Spacers hold the body of a small spring-applied brake at the right distance from its counterplate. Between the two lie a 5.0 mm friction disc and a 4.8 mm armature, which must be free to move 0.2 mm. Six spacers of one kind stand on an 84 mm circle, three with an M5 screw through them that clamps with 3 kN and three with an M3 screw; the latter three also guide the armature and take up to 70 N each from it sideways. The disc's rim turns 37 mm from the brake's axis, the counterplate has holes of up to 5.8 mm under the spacers, and the body offers holes of 7.2 mm, 3 mm deep, with mouths opened to 7.6 mm. The yearly number is 36,000.

The length sets the air gap: 5.0 + 4.8 + 0.2 = 10.0 mm between the faces. The six in a brake are graded to 0.01 mm, since uneven ones would tilt the body when the screws are tightened.

The outside is 9 mm, which leaves 0.5 mm to the turning disc. A 2 mm long end of 7.16 mm dowels the spacer in the brake body, so the armature's side force doesn't rest on a loose screw. It is shorter than its hole, so the shoulder bears. That ring, from 7.6 to 9 mm, has 18 mm², and 3 kN gives about 165 MPa, well within steel.

One bore of 5.5 mm passes both screws, so a single piece serves all six places. Such a small round part in this number is turned from free-cutting bar, parted off and faced to length in a collet. Small chamfers help it into its hole.

The part in FreeCAD (millimetres):

```python
"""Brake spacer."""

import FreeCAD as App
import Part
from FreeCAD import Vector

SLIP = 0.04
BRAKE_X = 122
AIR_GAP = 0.2
COUNTER_T = 2.8
ARMATURE_T = 4.8
DISC_T = 5
SPACER_D = 9
SPACER_END_D = 7.2
SPACER_END_L = 2
BRAKE_HOLE = 5.5
DISC_X = BRAKE_X + COUNTER_T
ARMATURE_X = DISC_X + DISC_T
BODY_X = ARMATURE_X + ARMATURE_T + AIR_GAP


def half_section(points):
    """A half section of (diameter, z) points, to be revolved about Z."""
    corners = [Vector(d / 2, 0, z) for d, z in points]
    return Part.Face(Part.makePolygon(corners + corners[:1]))


def spacer_profile():
    """Its length sets the air gap, and its end dowels it in the brake body. Each of the brake's six screws clamps through one,
    and the six are graded to 0.01 in length, so tightening does not tilt the body."""
    end, high = SPACER_END_D - SLIP, BODY_X - DISC_X
    return [(SPACER_D - 0.6, 0), (SPACER_D, 0.3), (SPACER_D, high), (end, high), (end, high + SPACER_END_L - 0.3), (end - 0.6, high + SPACER_END_L)]


points = spacer_profile()
section = half_section([(BRAKE_HOLE, points[0][1]), *points, (BRAKE_HOLE, points[-1][1])])
spacer = section.revolve(Vector(0, 0, 0), Vector(0, 0, 1), 360)

result = spacer
Part.show(result)
```
